- Loose end stop for a robot's forearm, which must roll half a turn each way and be blocked 2° later.
- Datum: roll axis; x along it, angles from one side of the housing.
- Moving side: an M4 cap screw's head, 7 mm across, stands out from a 27 mm pulley hub at x 46, from radius 14 to 18. In mid-travel it is opposite the angle datum.
- Housing: groove x 43.85 to 50.15, 22.15 mm radius, open inward; at the datum it deepens to radius 24.8 over ±44°.
- The part goes on sideways over the finished 17 mm shaft, then along it into place.
- Stall torque 2.65 N m, from the motor's holding torque.
- The housing is shut over it; no grease.
- 200 a year.

A fixed block would stop the screw short of half a turn. This ring slides in the groove, so the screw first travels free and then takes it along.

An outer lug, 7° to each side, moves in the ±44° pocket and allows 37° of swing. The inner lug is shaped so that the screw meets it 35° from its middle. The sum is 180 − 35 + 37 = 182° each way. Both flanks lie parallel to the screw's head, and the lug is wide enough for the push to run straight into the groove's wall instead of bending the ring.

At the outer lug the stall gives 2.65 / 0.0233 = 114 N, over 5.4 × 6 mm: under 4 MPa in shear. Solid PETG, printed flat, takes that along its layers.

The ring runs from radius 19.2 to 22, clear of the rim of the screw's head by 0.9 mm. A 60° gap leaves 19.2 mm, so it slips over the 17 mm shaft.

The model, in CadQuery:

```python
"""Roll stop ring. A screw head on the roll pulley takes it along by its inner lug until its outer lug meets the elbow, two degrees past half a turn either way. Here z is the brief's x, along the roll axis, and x points to where the brief's angles start"""

import math
import cadquery as cq

BOTH = (-1, 1)
STOP_RING, STOP_RING_X, STOP_RING_LUG = (19.2, 22), (44, 50), (24.5, 7)  # the end stop of J4: radii, faces, reach and half angle of its outer lug
STOP_RING_FLANK = 35  # degrees from the middle of its inner lug to the screw that bears on it
PULLEY_HUB = 27  # diameter
SCREW_HEAD = 7  # diameter


def sector(radii, heights, half_angle):
    """Part of a ring about the z axis, its middle on x."""
    c, s = math.cos(math.radians(half_angle)), math.sin(math.radians(half_angle))
    inner, outer = radii
    return (
        cq.Workplane("XY", origin=(0, 0, heights[0]))
        .moveTo(inner * c, -inner * s)
        .threePointArc((inner, 0), (inner * c, inner * s))
        .lineTo(outer * c, outer * s)
        .threePointArc((outer, 0), (outer * c, -outer * s))
        .close()
        .extrude(heights[1] - heights[0])
    )


ring = sector((PULLEY_HUB / 2 + 0.2, STOP_RING[0] + 1), STOP_RING_X, STOP_RING_FLANK)  # so wide that the screw's push goes straight into the groove's wall
for s in BOTH:  # each flank lies along the screw's head
    head = cq.Workplane("XY").box(2 * STOP_RING[1], SCREW_HEAD, STOP_RING_X[1], centered=(True, True, False))
    ring = ring.cut(head.rotate((0, 0, 0), (0, 0, 1), s * STOP_RING_FLANK))
ring = ring.union(sector(STOP_RING, STOP_RING_X, 150))  # the gap slips over the roll shaft
ring = ring.union(sector((STOP_RING[0] + 1, STOP_RING_LUG[0]), STOP_RING_X, STOP_RING_LUG[1]))

result = ring
```
